- The fixed plate from which a drone's camera gimbal hangs on soft dampers.
- Datum: the gimbal's vertical axis.
- Above: four M3 screws into the belly at x = ±26, y = ±18 mm, with spacers 3 mm high and 6 mm across.
- Below: six silicone dampers on an 89 mm circle, every 60° from the x axis. Each has a 7 mm neck made for a 1.2 mm plate, a 12 mm button above it and a 15.4 mm ball below.
- The gimbal's two leads arch up through the plate's plane, up to 22.5 mm from the axis, near x = 21, y = 7 mm. The gimbal bounces on its dampers at about 14 Hz.
- Load: 1.13 kg, or 11.1 N, shared by the dampers.
- Outdoors, with constant vibration. 500 a year.

The damper necks set the thickness at 1.2 mm, and the rest is a flat outline: laser-cut sheet, tumbled and anodised.

A 74 mm disc takes the four belly screws. Six ears, 18 mm wide, reach out to the dampers. Each ends in a half round about its 7 mm hole, so 5.5 mm of metal is left round it, or 5 mm toward the lightening hole, and the button and ball both have a full face to bear on. A damper carries 11.1 / 6 = 1.9 N, 7.5 mm outside the disc, which gives about 3 MPa at the ear's root.

The 48 mm hole in the middle lets the leads through, but a plain round hole is too tight: they pass within 24 - 22.5 = 1.5 mm of its edge, and at 14 Hz a jolt of 1 g alone moves the gimbal 9810 / (2π × 14)² = 1.3 mm, so they can chafe there. The hole's edge therefore has a round notch of 8 mm diameter, centred at x = 22.6, y = 8.2 mm. It sets the edge back to 24 + 4 = 28 mm, which is 28 - 22.5 = 5.5 mm outside the leads, and its corners stay about 2 mm clear of them. The same notch stands in all four quarters, at x = ±22.6, y = ±8.2 mm, so the plate can go on either way up and either way round. Between each notch and the nearest lightening hole, 3.6 mm of metal is left. Six 9 mm holes take out weight behind the ears. Where ears meet the disc, R4 fillets spread the stress of vibration.

CAD program (FreeCAD, mm):

```python
"""Upper damper plate."""

import math
import FreeCAD as App
import Part
from FreeCAD import Vector

M3_CLEAR = 3.4
RAIL_X = 26
MOUNT_HOLES = [(x, y) for x in (-RAIL_X, RAIL_X) for y in (-18, 18)]  # about the yaw axis
DAMPERS = 6
DAMPER_R = 44.5
DAMPER_NECK = 7
PLATE_T = 1.2
PLATE_EAR = 18
YAW_D = 48
outside = 74
bore = YAW_D / 2
holes = MOUNT_HOLES
hole = M3_CLEAR
notch_d = 8
notches = [(x, y) for x in (-22.6, 22.6) for y in (-8.2, 8.2)]  # one frees the leads; with four, the plate fits any way round

Z = Vector(0, 0, 1)
angles = [i * 360 / DAMPERS for i in range(DAMPERS)]


def drill(radius, x, y):
    return Part.makeCylinder(radius, PLATE_T, Vector(x, y, 0))


def ring(radius, distance):
    return [drill(radius, distance, 0).rotated(Vector(), Z, a) for a in angles]


# One ear, from inside the disc out to its round end
r = PLATE_EAR / 2
inner = DAMPER_R - 16
a, b = Vector(inner, -r, 0), Vector(DAMPER_R, -r, 0)
c, d = Vector(DAMPER_R, r, 0), Vector(inner, r, 0)
outline = Part.Wire([
    Part.LineSegment(a, b).toShape(),
    Part.Arc(b, Vector(DAMPER_R + r, 0, 0), c).toShape(),
    Part.LineSegment(c, d).toShape(),
    Part.LineSegment(d, a).toShape(),
])
ear = Part.Face(outline).extrude(Vector(0, 0, PLATE_T))

plate = Part.makeCylinder(outside / 2, PLATE_T)
plate = plate.fuse([ear.rotated(Vector(), Z, angle) for angle in angles]).removeSplitter()

# Round the corners between the ears and the disc
corners = [e for e in plate.Edges
           if abs(math.hypot(e.CenterOfMass.x, e.CenterOfMass.y) - outside / 2) < 0.01
           and abs(e.CenterOfMass.z - PLATE_T / 2) < 0.01]
plate = plate.makeFillet(4, corners)

# The bore's seam is turned into a notch, so that its wall stays whole
x, y = notches[-1]
cutters = [drill(bore, 0, 0).rotated(Vector(), Z, math.degrees(math.atan2(y, x)))]
cutters += ring(DAMPER_NECK / 2, DAMPER_R)
cutters += ring(4.5, DAMPER_R - 13)  # lightening holes
cutters += [drill(hole / 2, x, y) for x, y in holes]
cutters += [drill(notch_d / 2, x, y) for x, y in notches]  # room for the gimbal's leads
plate = plate.cut(cutters)

result = plate
Part.show(result)
```
